When a crew pushes the battery of a spraying drone home, up to about 200 N goes through its connector into a 2 mm circuit board, and something must back that board from below; 400 a year, inside a closed housing. With the middle of the connector's row of pins as datum, the pins stick out under the board over a length of 47 mm, the board's front edge is 6.5 mm ahead, and two 5.5 mm hexagon standoffs stand 35 mm to each side and 8.5 mm behind. The board's underside is 12 mm above an aluminium member, whose flat top only begins 0.5 mm behind the pins and rounds off ahead of them.

Support is needed on both sides of the pins, yet ahead of them there is nothing to stand on. I make one block, 82 × 21 × 12 mm, with a 52 × 6 mm slot for the pins. The strip ahead of the slot bridges the rounded edge as a beam, 3.5 mm wide and 12 mm deep. With half the push on it, the stress is about 8 MPa.

Two 6.8 mm holes drop over the standoffs, whose corners measure 6.4 mm. They locate the block, and the board above keeps it in, so it needs no screws.

PA12 insulates, which matters next to live pins. At 400 a year a mould wouldn't pay, so it is printed from nylon powder, with its flat faces as they come.

CAD program (CadQuery, mm):

```python
"""Plug rest. Stands on the cross member round two standoffs, and backs the power board on both sides of the battery plug's pins."""

import cadquery as cq

CROSS_Y = 269
STANDOFF_Y = 9
STANDOFF_H = 12
STANDOFFS = [(side * x, y) for x, y in ((35, -STANDOFF_Y), (80, STANDOFF_Y)) for side in (-1, 1)]
PLUG_Y = 251.5
PLUG_BLADES = 10
PLUG_PITCH = 5
PLUG_EARS = [(x, y + CROSS_Y - PLUG_Y) for x, y in STANDOFFS[:2]]
POWER_BOARD = (190, 70, 2)
POWER_BOARD_Y = 280

ear, back = PLUG_EARS[1]
front = POWER_BOARD_Y - POWER_BOARD[1] / 2 - PLUG_Y

pins = (
    cq.Workplane("XY")
    .rect(PLUG_BLADES * PLUG_PITCH + 2, 6)
    .extrude(STANDOFF_H)
    .edges("|Z")
    .fillet(2)
)
standoffs = cq.Workplane("XY").pushPoints(PLUG_EARS).circle(3.4).extrude(STANDOFF_H)

rest = (
    cq.Workplane("XY", origin=(0, front, 0))
    .box(2 * (ear + 6), back + 6 - front, STANDOFF_H, centered=(True, False, False))
    .edges("|Z")
    .fillet(3)
    .cut(pins)
    .cut(standoffs)
)

result = rest
```
